A plate gripper closes two fingers equally: one gear on the motor's shaft drives two opposed racks. This is the gear.

Datum: the gripper body's underside, z = 0, and the shaft's axis.

- Shaft: 5 mm in diameter, pointing down to z = -18, with a flat 2 mm from the axis from z = -3 to its end.
- Racks: stainless steel, module 1, 20 degrees, standard teeth without play. They fill z = -10 to -2, and their pitch lines are 12 mm either side of the axis.
- Each rack travels 11 mm.
- Below the racks, the fingers' sheet metal comes within 12 mm of the axis. With the fingers fully open, it is 15.2 mm away.
- The motor's 0.42 N m gives 420/12 = 35 N at the pitch lines, 17.5 N for each rack.
- The gear must come off the shaft for service, and must not bind if a rack sits 0.1 mm too close.
- 200 are needed each year.

Pitch lines 24 mm apart and module 1 call for 24 teeth. They are 7 mm wide and sit inside the racks' 8 mm, with 0.5 mm to spare at each side. The load is light: by Lewis's formula, 17.5/(7 x 1 x 0.34) = 7 MPa at the tooth's root.

The racks have no play of their own, so the gear's teeth are cut 0.1 mm thinner. A rack can then sit 0.1/(2 tan 20°) = 0.14 mm too close before it binds.

Brass is chosen because it runs on stainless steel without seizing, and it turns and hobs easily.

The set screw can't lie between the racks, as its hole would cut through the teeth. A hub 14 mm in diameter and 8 mm long therefore extends below them, with an M3 thread onto the shaft's flat. At 7 mm radius it clears the fingers by 5 mm. It is also smaller than the teeth's 21.5 mm root circle, so the hob runs out freely. The bore is reamed to 5 mm.

To take the gear off, the fingers must be held fully open. The teeth reach 13 mm from the axis, and then pass the fingers' sheet metal by 2.2 mm; with the fingers closed, it lies 1 mm in their way.

The part in CadQuery (millimetres):

```python
"""Pinion. z = 0 is the teeth's lower face, 9.5 mm below the gripper body's underside; the hub points down."""

import math
import cadquery as cq

MODULE = 1
TEETH = 24
BACKLASH = 0.1


def polar(r, angle):
    return r * math.cos(math.radians(angle)), r * math.sin(math.radians(angle))


pitch_r, pressure = MODULE * TEETH / 2, math.radians(20)
base_r, root_r = pitch_r * math.cos(pressure), pitch_r - 1.25 * MODULE


def half_tooth(r):
    roll = math.acos(min(base_r / r, 1))
    return math.degrees((math.pi * MODULE / 2 - BACKLASH) / (2 * pitch_r) + math.tan(pressure) - pressure - math.tan(roll) + roll)


radii = [root_r, base_r] + [pitch_r + MODULE * k / 3 for k in range(-1, 4)]
outline = [
    polar(r, 360 * k / TEETH + side * half_tooth(r))
    for k in range(TEETH)
    for side in (-1, 1)
    for r in radii[::-side]
]

hub = cq.Workplane("XY").circle(14 / 2).extrude(-8)
screw_hole = cq.Workplane("XZ", origin=(0, 7, -4)).circle(3 / 2).extrude(7)

pinion = (
    cq.Workplane("XY")
    .polyline(outline)
    .close()
    .extrude(7)
    .union(hub)
    .faces("<Z")
    .workplane(origin=(0, 0, 0))
    .hole(5)
    .cut(screw_hole)
)

result = pinion
```
